This is the right half of a bracket that carries a robot head in front of a vertical guide block. Measure from the middle of the block's front face. The block is 34 mm wide and 39.4 mm high, with ground sides that give the alignment; its M4 threads for this half lie 13 mm right, 13 mm above and below, and are 5 mm deep. The head's body has its right side 27 mm out, between heights 66 and 106 mm. Four M4 through-bolts cross it, at 144 mm forward and 73 and 86 mm up, and at 23 mm forward and 85 and 99 mm up. A deck rests on top at 106 mm. When the hand jams, 19 N·m tip the bracket, shared by both halves, and a belt lifts the two rear bolts with 70 N, 36.5 mm behind the block's face. Ten a year; every gram is lifted.

The load goes from a vertical side face to a front face at right angles, so the cheek is a web with one bent foot. I laser-cut it from 3.04 mm S235, fold it and zinc plate it.

The foot decides the thickness. In a jam it sees 9.5 + 70 x 0.0365 = 12 N·m, so the upper screw pulls with 12 / 0.026 = 460 N. The weakest section, through a dowel's hole, lies 10 mm from the web's middle and has 25.7 mm³ on half the foot: about 180 MPa, against a yield of 235 MPa. Sheet of 1.9 mm would yield.

Two 3 mm dowels in the foot lie against the block's ground side. Their holes are reamed after bending, in a jig that locates on the web, so an error in the bend's place doesn't shift the head or lean it sideways. An error in its angle would still turn the head, as the foot is clamped flat on the block: 0.5° moves the front bolts 144 x tan 0.5° = 1.3 mm sideways. So I check the bend for square in the same jig, and correct it before reaming.

The web reaches 155 mm forward as a 40 mm deep arm. An 80 x 16 mm window in it saves about 30 g.

The part in build123d (millimetres):

```python
"""Right bracket cheek."""

import math
from build123d import *

THIN = 1.52
SHEET = 1.9
PLATE = 3.04
BEND_R = {THIN: 1.6, SHEET: 2, PLATE: 4}
CLEAR = {2.5: 2.9, 3: 3.4, 4: 4.5, 5: 5.5, 10: 11}  # ISO 273 medium
IN_Y = 256
AXIS_Y = 35
MAST_D = 20
MAST_Y = IN_Y - MAST_D
BLOCK_Z = 1392
BLOCK_W = 34
BLOCK_H = 28
BLOCK_STEEL = 39.4
BLOCK_HOLES = 26
BLOCK_Y = MAST_Y - BLOCK_H
BODY_TOP = 1498
BODY_H = 40
BODY_HALF = 27
BODY_BOLTS = [(29, -33), (29, -20), (150, -21), (150, -7)]
DOWEL_D = 3
DATUM_Z = 15
LIFT_FLAG = (23, 60, 42)  # lower edge, upper edge, length behind the block's face
Z = Vector(0, 0, 1)


def setback(t):
    """From the outside of a square bend to where its radius begins."""
    return BEND_R[t] + t


def shifted(points, by):
    return [(x + by[0], y + by[1]) for x, y in points]


def outline(*corners):
    """A sketch through corners (x, y) or (x, y, radius)."""
    points = [c[:2] for c in corners]
    if sum(a[0] * b[1] - b[0] * a[1] for a, b in zip(points, points[1:] + points[:1])) < 0:
        points.reverse()
    with BuildSketch() as sketch:
        Polygon(*points, align=None)
        for radius in sorted({c[2] for c in corners if len(c) > 2}):
            spots = [c[:2] for c in corners if c[2:] == (radius,)]
            fillet([v for v in sketch.vertices() if any(math.dist((v.X, v.Y), s) < 1e-4 for s in spots)], radius)
    return sketch.sketch


def oblong(x, y, w, h, radius=0):
    with BuildSketch() as sketch:
        with Locations((x, y)):
            RectangleRounded(w, h, radius) if radius else Rectangle(w, h)
    return sketch.sketch


def discs(points, d):
    with BuildSketch() as sketch:
        with Locations(*points):
            Circle(d / 2)
    return sketch.sketch


def folded(points, t, radius=None):
    """Section of a bent sheet: one face runs through points, and the metal lies to its left."""
    near, radius = [Vector(p) for p in points], radius or BEND_R[t]
    lefts = [Z.cross(b - a).normalized() for a, b in zip(near, near[1:])]
    one, other = [points[0]], [tuple(near[0] + lefts[0] * t)[:2]]
    for p, a, b in zip(near[1:], lefts, lefts[1:]):
        q, left = p + (a + b) * (t / (1 + a.dot(b))), a.cross(b).Z > 0
        one.append((p.X, p.Y, radius + t * left))
        other.append((q.X, q.Y, radius + t * (not left)))
    return outline(*one, points[-1], tuple(near[-1] + lefts[-1] * t)[:2], *other[::-1])


def front(y):
    """Sketch plane (x, z) at y; it extrudes toward the front."""
    return Plane.XZ.offset(-y)


def side(x):
    """Sketch plane (y, z) at x; it extrudes to the right."""
    return Plane.YZ.offset(x)


def level(z):
    return Plane.XY.offset(z)


def holes(plane, points, d, depth):
    """Round holes, from the plane into the work."""
    extrude(plane * discs(points, d), -depth, mode=Mode.SUBTRACT)


def datum_pins(hand):
    return [(hand * (BLOCK_W + DOWEL_D) / 2, s * DATUM_Z) for s in (-1, 1)]


hand = 1

dy, top, foot, edge = AXIS_Y - BLOCK_Y, BODY_TOP - BLOCK_Z, BLOCK_STEEL / 2, -setback(PLATE)
outer, low = hand * (BODY_HALF + PLATE), top - BODY_H
web = side(max(outer, hand * BODY_HALF))
with BuildPart() as half:
    extrude(web * outline((edge, -foot), (edge, foot), (edge - 3, foot), (edge - 3, top, 3), (dy + 18, top, 3), (dy + 18, low, 3), (-62, low, 12), (-26, -foot, 3)), -PLATE)
    extrude(level(-foot) * folded([(outer, edge - 1), (outer, 0), (hand * 7, 0)][::hand], PLATE), BLOCK_STEEL)
    holes(front(-PLATE), [(hand * BLOCK_HOLES / 2, s * BLOCK_HOLES / 2) for s in (-1, 1)], CLEAR[4], PLATE)
    holes(front(-PLATE), datum_pins(hand), DOWEL_D, PLATE)
    if hand < 0:  # only the left half has this flag, for a position switch; the right half skips it
        extrude(web * outline((edge - 3, LIFT_FLAG[0]), (LIFT_FLAG[2], LIFT_FLAG[0], 2), (LIFT_FLAG[2], LIFT_FLAG[1], 2), (edge - 3, LIFT_FLAG[1])), -PLATE)
    holes(web, shifted(BODY_BOLTS, (dy, top)), CLEAR[4], PLATE)
    extrude(web * oblong(dy + 88, top - BODY_H / 2, 80, 16, 6), -PLATE, mode=Mode.SUBTRACT)

result = half.part
```
